- The only fixing of a plug-in trunking joint. It clamps the socket's wall onto the plug, bonds the two for earth and stops them pulling apart.
- Datum: the outer face of the clamped wall.
- The wall is 0.8 mm galvanised steel, painted white on its outer face, with a 5.3 mm open notch. Round the notch's end lies a seat 8.2 mm across, with 45° sides, sunk 1.5 mm.
- Below it come 1 mm of plug wall and an M5 nut whose rear face is 3.8 mm from the datum.
- When slackened, the screw stays in the plug and lets the socket slide under it. The socket's outer face then passes 1.7 mm above the datum.
- Tightened to 2 N m on a ladder with a screwdriver or spanner. It must not drop out or work loose.
- Damp indoor air; 20,000 a year.

The head must lift more than 1.7 mm and then stop. I give it 2.4 mm, three turns of M5, which leaves 0.7 mm over the passing socket. The stop is the screw's own hollow tip, flared to 6 mm once it is through the nut. No loose retainer is needed.

Cold heading suits this shape at 20,000 a year, and C10C is soft enough to flare. The screw is zinc-plated.

The head is an 8 mm hexagon with a 1.2 mm slot, so either tool works. Under it a 7.8 mm round face fits the 8.2 mm seat. It is undercut by 0.3 mm and bears only on the tips of 24 rim teeth, less the few over the notch. At 2 N m the clamp is roughly 2 / (0.2 x 0.005) = 2,000 N. On so little area the teeth cut through the paint and bite into the steel, which bonds the joint and resists loosening.

The part in build123d (millimetres):

```python
"""Locking screw."""

from build123d import *

CASE_T = 0.8
PLAY = 0.2
TONGUE_T = 1
SCREW_D = 5
HEAD_AF = 8
HEAD_H = 3.7
DRIVE_W, DRIVE_DEEP = 1.2, 1.2
FACE_D, FACE_H = 7.8, 1
TEETH, TOOTH_ROOT, TOOTH_H = 24, 7.2, 0.3  # the head is undercut and bears on its teeth alone: they lock it and bite for earth
KEEPER_D, KEEPER_BORE, KEEPER_H, SCREW_BACK_OFF = 6, 2.6, 0.6, 2.4  # the flared hollow tip keeps the screw captive
NUT_H = 2
SCREW_L = CASE_T + TONGUE_T + NUT_H + SCREW_BACK_OFF
tip_d = KEEPER_D
tip_h = KEEPER_H

with BuildPart() as part:
    with BuildSketch(Plane.XY.offset(FACE_H)):
        RegularPolygon(HEAD_AF / 2, 6, major_radius=False, rotation=90)
    extrude(amount=HEAD_H - FACE_H)
    with BuildSketch():
        Polygon(*[Vector((TOOTH_ROOT if k % 2 else FACE_D) / 2, 0).rotate(Axis.Z, 180 * k / TEETH) for k in range(2 * TEETH)], align=None)
    extrude(amount=FACE_H)
    with BuildSketch():
        Circle((TOOTH_ROOT + PLAY / 2) / 2)
    extrude(amount=TOOTH_H, taper=45, mode=Mode.SUBTRACT)
    with BuildSketch(Plane.XY.offset(TOOTH_H)):
        Circle(SCREW_D / 2)
    extrude(amount=-SCREW_L - TOOTH_H)
    with BuildSketch(Plane.XY.offset(-SCREW_L)):
        Circle(tip_d / 2)
        Circle(KEEPER_BORE / 2, mode=Mode.SUBTRACT)
    extrude(amount=-tip_h)
    with Locations((0, 0, HEAD_H)):
        Box(2 * HEAD_AF, DRIVE_W, 2 * DRIVE_DEEP, mode=Mode.SUBTRACT)

result = part.part
```
